- Protects a radio link antenna under each front motor mount of an inspection drone, and holds it upright below the arm.
- Datum: the mount's flat underside, at the antenna's axis. The underside has a 10.5 mm hole there and a 3.4 mm screw hole 9 mm to either side, across the arm. Its floor is 3 mm thick; tapping screws 2.9 x 9.5 come from above.
- Antenna: a rod 6 mm across and 66 mm long, dropped in from above through the mount, its top level with the datum. Its lead leaves upward.
- Nothing conductive may surround the rod.
- Room: 150 mm downward, and 14 mm outward along the arm. Inboard, the mount's aluminium clamp lug begins 12 mm from the antenna's axis; it is 16 mm wide and reaches 10 mm below the underside.
- Rain, grass and knocks in handling; the antenna weighs 6 g.
- 200 a year.

The cover must let radio waves through, so it is PA12, printed in powder. A hollow post that is closed at its foot but for a drain would need a core in a mould.

The top 12 mm is nearly solid. It carries a 6.3 mm bore that steadies the antenna, and two 2.3 mm pilot holes 9 mm deep for the screws. These enter 6.5 mm, since 3 mm of their length stays in the mount's floor.

Below that the post is hollow with walls of 1.8 to 2.4 mm; the outboard one thickens to 3.9 mm at its step, 53 mm down. The cavity ends 77 mm under the mount, so the 66 mm rod hangs 11 mm clear of the bottom. The bore is 0.3 mm wider than the rod and has no stop, so a dab of glue in it holds the rod at its height. The antenna's bore opens into the cavity, which lets loose powder out after printing.

Rain comes down through the mount's hole and past the antenna. With a closed foot it would stay in the post, and could stand round the lower 54 mm of the rod. So a 3 mm hole drains the cavity straight down through the foot, 2 mm outboard of the antenna's axis. That leaves 1.5 mm of wall at the tip.

The post is 19 x 28 mm at the root and narrows to 6 x 6 mm at its tip, 92 mm down, so branches slide off. On the inboard side it carries a 3 mm shelf and a 5 mm web. It is painted orange.

CAD program (FreeCAD, mm):

```python
"""Antenna fin. The origin is the motor's axis on the arm tube's axis, with x outward along the arm and z up; the brief's datum lies at x = 41, z = -27."""

import FreeCAD as App
import Part
from FreeCAD import Vector

DOWN = Vector(0, 0, -1)
UP = Vector(0, 0, 1)
PILOT = 2.3
SHELL_WALL = 1.8
SHELL_ROWS = [(-27, -33, 50.5, 17), (-6, -52, 51, 28.5), (10, -65, 51.3, 28.7), (33, -65.4, 51.7, 29)]  # z, inboard x, outboard x, half width
AERIAL_X = 41
AERIAL_SCREW_Y = 9
AERIAL_D = 6
DRAIN_X = AERIAL_X + 2  # the middle of the tip
DRAIN_D = 3
FIN_ROWS = [(-27, 32, 51, 14), (-46, 32, 51, 13.5), (-80, 34, 51, 13), (-81, 34, 49, 12.8), (-112, 38, 48, 6), (-119, 40, 46, 3)]


def holes(places, d, depth):
    """Flat-bottomed holes down from each place."""
    return [Part.makeCylinder(d / 2, depth, Vector(*p), DOWN) for p in places]


def at_height(points, z):
    return [(x, y, z) for x, y in points]


AERIAL_SCREWS = [(AERIAL_X, -AERIAL_SCREW_Y), (AERIAL_X, AERIAL_SCREW_Y)]
SHELL_Z = SHELL_ROWS[0][0]


def section(z, x0, x1, half, wall):
    """A rectangle with small inboard and large outboard corner radii."""
    r_in = min(2.5, half / 3)
    x0, x1, h = x0 + wall, x1 - wall, half - wall
    r_out = 0.6 * min(h, x1 - x0)
    a, b = x0 + r_in, x1 - r_out
    return Part.Wire([
        Part.makeLine(Vector(a, -h, z), Vector(b, -h, z)),
        Part.makeCircle(r_out, Vector(b, r_out - h, z), UP, 270, 360),
        Part.makeLine(Vector(x1, r_out - h, z), Vector(x1, h - r_out, z)),
        Part.makeCircle(r_out, Vector(b, h - r_out, z), UP, 0, 90),
        Part.makeLine(Vector(b, h, z), Vector(a, h, z)),
        Part.makeCircle(r_in, Vector(a, h - r_in, z), UP, 90, 180),
        Part.makeLine(Vector(x0, h - r_in, z), Vector(x0, r_in - h, z)),
        Part.makeCircle(r_in, Vector(a, r_in - h, z), UP, 180, 270),
    ])


def post(rows, wall=0):
    """A solid with straight sides from row to row."""
    return Part.makeLoft([section(*row, wall) for row in rows], True, True)


def prism(points, direction):
    """A polygon extruded along a vector."""
    corners = [Vector(*p) for p in points]
    return Part.Face(Part.makePolygon([*corners, corners[0]])).extrude(direction)


(_, inboard, _, _), (shelf, *_), *_, (low, foot, _, _), _ = FIN_ROWS

fin = post(FIN_ROWS)
web = prism([(1, -2.5, shelf), (inboard + 2, -2.5, shelf), (foot + 2, -2.5, low), (foot, -2.5, low - 3)], Vector(0, 5, 0))
plate = prism(at_height([(-2, -5), (inboard + 3, -11), (inboard + 3, 11), (-2, 5)], shelf - 0.5), Vector(0, 0, 3))
plate_corners = [e for e in plate.Edges if e.CenterOfMass.x < -1.99 and abs(e.CenterOfMass.y) > 4.99]
plate = plate.makeFillet(2, plate_corners)
fin = fin.fuse(web).fuse(plate).removeSplitter()

fin = fin.cut(post([(-39, *FIN_ROWS[1][1:]), (-78, *FIN_ROWS[3][1:]), (-104, 37, 48, 7.5)], SHELL_WALL))
cutters = holes([(AERIAL_X, 0, SHELL_Z)], AERIAL_D + 0.3, 14)
cutters += holes(at_height(AERIAL_SCREWS, SHELL_Z), PILOT, 9)
cutters += holes([(DRAIN_X, 0, -103)], DRAIN_D, 17)  # from just above the cavity's floor out through the foot
for cutter in cutters:
    fin = fin.cut(cutter)

result = fin
Part.show(result)
```
